The curved arm of each tine is hollow, and its upper end is open to stones and rain. Close it.

The opening is a rectangle: 130 mm between the two side plates, and 255 mm from the back of the shell to the inside of the arm's outer strip. The side plates and the strip are structural steel; the shell is 450 HB wear steel, and needs no joint here for strength, only a watertight one. This part carries no share of the grip worth counting, but it must stand up to stones thrown against it.

The arm is closed all round while its plates are hot from joining, so the air inside has to get out. Once the arm is cold, this part must let no water through. 150 pieces a year.

With no grip load to carry, this is a flat plate cut to the opening, 255 x 130 mm. It is laser cut from S355, which welds to the side plates and the strip.

The thickness is 12 mm. That takes an 8 mm fillet along those three edges without burning through, and is stout enough for stray stones.

A 16 mm hole in the middle lets hot air out while the arm is welded shut; trapped air would blow through the last weld. A hole that small is closed with a spot of weld once the arm is cold. That alone does not keep water out: with three edges welded, the fourth, 130 mm along the shell, only rests there, and water seeps in under it. Before the vent is closed, that edge must be welded to the shell as well, with an 8 mm fillet laid from the arm's open end and the preheat that the wear steel's maker gives.

The model, in FreeCAD:

```python
"""Bulkhead."""

import math
import FreeCAD as App
import Part
from FreeCAD import Vector

SHELL_R = 450
SHELL_CENTRE = (612, -362)
SPINE_GAP = 130
SPINE_R, SPINE_CENTRE, SPINE_SLOPE = 645, (600, -272), 15
BACK_T = 20
BACK_SUNK = 10
WEB_T, VENT_D = 12, 16                               # the plate's thickness, and its vent's diameter


def polar(radius, angle, centre=(0, 0)):
    return (centre[0] + radius * math.cos(math.radians(angle)), centre[1] + radius * math.sin(math.radians(angle)))


def turned(point, angle):
    """A point turned anticlockwise about the origin."""
    return polar(math.hypot(*point), math.degrees(math.atan2(point[1], point[0])) + angle)


BACK_R = SPINE_R - BACK_SUNK - BACK_T
BULKHEAD_L = BACK_R - SHELL_R + turned((SPINE_CENTRE[0] - SHELL_CENTRE[0], SPINE_CENTRE[1] - SHELL_CENTRE[1]), -SPINE_SLOPE)[1]

# Its vent is welded shut against water once the spine is cold, and is drawn open
plate = Part.makeBox(BULKHEAD_L, SPINE_GAP, WEB_T, Vector(-BULKHEAD_L / 2, -SPINE_GAP / 2, 0))
vent = Part.makeCylinder(VENT_D / 2, WEB_T + 2, Vector(0, 0, -1))

result = plate.cut(vent)
Part.show(result)
```
